Job: lift a wire against a fixed current bar when a screw is tightened. Datum is the screw's axis at the bar's top face.

The bar is 3.8 mm wide and 0.8 mm thick, with ridges 0.2 mm deep underneath. An M3 x 0.5 screw stands on it and must run in your part, pulling it up. Tightening torque is 0.5 Nm, about 830 N of pull.

The wire, up to 4 mm² and 2.8 mm thick, enters from the front below the bar. The opening must be at least 3 mm and must close completely. The entry's lower lip is 4.4 mm below datum. With the part raised, no wire may slip in underneath it.

The plastic guide is 6.2 mm wide and 5.7 mm deep, with a ceiling 6.9 mm up. In front, a channel at least 3.1 mm wide reaches 4.5 mm from the axis.

60,000 a year, in dry cabinet air.

The pull has to run round the bar, from the screw thread to the floor under the wire, so the part is a closed frame. A 1 mm strip of DC01, stamped and folded, makes it 6 mm wide and 5.4 mm deep, with at least 0.1 mm play per side in the guide.

Both ends of the strip lap over the bar and are tapped together. That gives 2 mm of thread, four turns, and the screw ties the frame shut.

The floor starts 3.5 mm below the ridges and rises until it meets them. With the wire pressing in the middle and its ends free to turn, it would bend under 830 x 5 / 4 = 1040 Nmm. The walls, about 7 mm high and of the same strip, take off only 830 x 5² / 8 / (5 + 7) = 220 Nmm. The bending stress is then about 820 / 0.9 = 910 MPa. Soft DC01 would yield, so the cage is case-hardened, then zinc plated and baked straight afterwards, or hydrogen from the plating could crack the hard case under load. A torque test must confirm it.

A front apron, 2.8 mm wide, hangs 4 mm below the floor's upper face. With the clamp shut it still reaches 5 mm below datum, past the entry's lip, and blocks the way underneath.

CAD program (build123d, mm):

```python
"""Cage. A folded strip that lifts the wire against the bar. The screw runs in both its ends; the apron shuts the way under it."""

from build123d import *

STRIP_T, STRIP_R = 0.8, 0.8
SCREW_D = 3
CAGE_W, CAGE_L, CAGE_T, CAGE_R, CAGE_GAP, OPENING, OVERRUN = 6, 5.4, 1, 0.5, 0.2, 3.5, 0.75
APRON_W, APRON_H, APRON_Y = 2.8, 4, -4.3
RIDGE_H = 0.2
FLOOR, ROOF = -STRIP_T - RIDGE_H - OPENING, OVERRUN + 2 * (CAGE_GAP + CAGE_T)


def bent(middle, plane, thickness=STRIP_T, radius=STRIP_R):
    """The section of a bent strip, from the corners of its middle line."""
    with BuildSketch(plane) as section:
        with BuildLine():
            FilletPolyline(middle, radius=radius + thickness / 2)
        trace(line_width=thickness)
    return section.sketch


def cage_line():
    """The middle line of the cage's strip, from the upper roof round the floor to the lower roof."""
    x, floor, upper, lower = (CAGE_W - CAGE_T) / 2, FLOOR - CAGE_T / 2, ROOF - CAGE_T / 2, OVERRUN + CAGE_GAP + CAGE_T / 2
    return [(CAGE_W / 2, upper), (-x, upper), (-x, floor), (x, floor), (x, lower), (CAGE_T + 0.15 - CAGE_W / 2, lower)]


def apron_line():
    y, floor = APRON_Y + CAGE_T / 2, FLOOR - CAGE_T / 2
    return [(0, floor), (y, floor), (y, FLOOR - APRON_H)]


with BuildPart() as cage:
    extrude(bent(cage_line(), Plane.XZ, CAGE_T, CAGE_R), CAGE_L / 2, both=True)
    extrude(bent(apron_line(), Plane.YZ, CAGE_T, CAGE_R), APRON_W / 2, both=True)
    Cylinder(SCREW_D / 2, 2 * ROOF, mode=Mode.SUBTRACT)

result = cage.part
```
